An adjustable strut is needed for the over-centre lock of a drone's folding arm. It links two 10 mm cross pins with their axes 79.4 mm apart, and pushes with 1.5 kN when locked. The first pin has an M6 thread right through it and sits in a fork only 10 mm wide. The second has flats 8 mm apart and a clear hole, through which an M4 × 16 screw enters the strut's end. Fitters set the push with a spanner, and it must then stay set. The lock works in dust, rain and fertiliser; 1,600 struts are made a year.

Hexagon bar gives the spanner a grip along the whole strut, and only the ends need machining. At 8 mm across flats its corners measure 9.2 mm, so it can turn inside the 10 mm fork.

One end is turned to an M6 thread that passes through the first pin and ends flush with its far side. Turning the strut changes its length by 1 mm a turn. The thread runs out in a 4.6 mm relief, the thinnest section: 1,500 / 16.6 mm² = 90 MPa, low for tempered 42CrMo4. The other end stops 4 mm short of the second pin's axis, so it butts on the flat. It is drilled 13 mm deep and tapped M4 for 10 mm; the screw uses 8 mm of that, and once tight it keeps the strut from turning. A zinc coating protects the steel.

CAD program (CadQuery, mm):

```python
"""Lock stud."""

import math
import cadquery as cq

def tan(a): return math.tan(math.radians(a))


LEVER_PIN = (37, 41)
ROOT_PIN = (58, 41)
LEVER_CRANK = (100, -8)  # the strut's second pin, from the pin that the lock's lever turns on: the lever shuts 4.6 degrees past centre
LINK_L = math.hypot(LEVER_PIN[0] + LEVER_CRANK[0] - ROOT_PIN[0], LEVER_CRANK[1])
PIN_FLATS = 8
STUD_AF, STUD_THREAD, STUD_RELIEF_D, STUD_HOLE = 8, (-5, 13), 4.6, (13, 10)
TAP_DRILL = {3: 2.5, 4: 3.3, 5: 4.2, 6: 5, 8: 6.8}


def tapped_hole(at, thread, depth, tap_depth):
    """The room that a tapped hole takes, down from its mouth."""
    r, mouth = TAP_DRILL[thread] / 2, thread / 2
    return (
        cq.Workplane("XZ", origin=at)
        .polyline([(0, 0), (mouth, 0), (mouth, -tap_depth), (r, -tap_depth), (r, -depth), (0, -depth - r * tan(31))])
        .close()
        .revolve(360, (0, 0), (0, 1))
    )


STUD_END = LINK_L - PIN_FLATS / 2

start, end = STUD_THREAD
body = (
    cq.Workplane("XY", origin=(0, 0, end))
    .polygon(6, STUD_AF / math.cos(math.radians(30)))
    .extrude(STUD_END - end)
)
thread = (
    cq.Workplane("XZ")
    .polyline([(0, start), (2.3, start), (3, start + 0.7), (3, end - 2), (STUD_RELIEF_D / 2, end - 2), (STUD_RELIEF_D / 2, end), (0, end)])
    .close()
    .revolve(360, (0, 0), (0, 1))
)  # M6 with its relief

result = body.union(thread).cut(tapped_hole((0, 0, STUD_END), 4, *STUD_HOLE))
```
